- A shelf for the valve terminal in one corner of a gripper's frame.
- The frame is aluminium box section, 4 mm wall, with its tops level. A runner and an end beam, each 40 mm wide, meet there at a right angle. The frame is painted as a whole.
- Datum: the inside corner where the two meet. Measured from the runner's face, the frame ends at 90 mm, and nothing may stick out past that.
- An M12 cap screw, fitted after painting, stands on top of the end beam. Its head is 18 mm across, with its centre 62 mm from the runner's face and 20 mm behind the beam's inside face.
- Valve terminal: 64 × 100 mm, 0.65 kg, its long side along the runner. Its centre is 50 mm from the runner's face and 70 mm from the beam's. Two M6 screws 84 mm apart, with nuts below.
- The gripper accelerates at up to 16 m/s² and stops harder.
- One per gripper: 400 a year.

The terminal is light: even at 30 m/s² it pushes with only 20 N. What matters is a flat seat that can be joined to the frame without bending it.

A plain rectangle of 5052, 108 × 133 mm and 6 mm thick, is laser-cut and welded on before the frame is painted. This alloy welds well to the frame and loses less of its strength beside the seam than a heat-treated one. At 6 mm it is also thicker than the tubes, so it pulls less out of flat.

It laps 20 mm onto the runner and 8 mm onto the end beam. There it ends 3 mm short of the cap screw's head, so the seam on top leaves out 30 mm beside the screw. Held on two sides, it can't flap like a simple bracket. Its free edge stops 2 mm inside the frame's outline.

Two 6.6 mm holes take the terminal. They are far enough from both tubes for a socket on the nuts.

CAD program (OpenSCAD, mm):

```openscad
// Valve deck. The origin is the middle of the gripper, level with the frame's top;
// the inside corner of runner and end beam lies at x = -200, y = -360.

$fn = 96;

CLEAR_M6 = 6.6;
BEAM_W = 40;
FRAME_W = 580;
FRAME_L = 800;
RUNNER_X = 180;

END_Y = (FRAME_L - BEAM_W) / 2;
VALVES_AT = [-250, -290];
DECK_T = 6;

module oblong(x0, x1, y0, y1, r) {
    translate([x0 + r, y0 + r])
        offset(r = r)
            square([x1 - x0 - 2 * r, y1 - y0 - 2 * r]);
}

module valve_deck_flat() {
    difference() {
        oblong(-FRAME_W / 2 + 2, -RUNNER_X, 12 - END_Y, VALVES_AT[1] + 55, 5);
        for (dy = [-42, 42])
            translate([VALVES_AT[0], VALVES_AT[1] + dy])
                circle(d = CLEAR_M6);
    }
}

linear_extrude(height = DECK_T)
    valve_deck_flat();
```
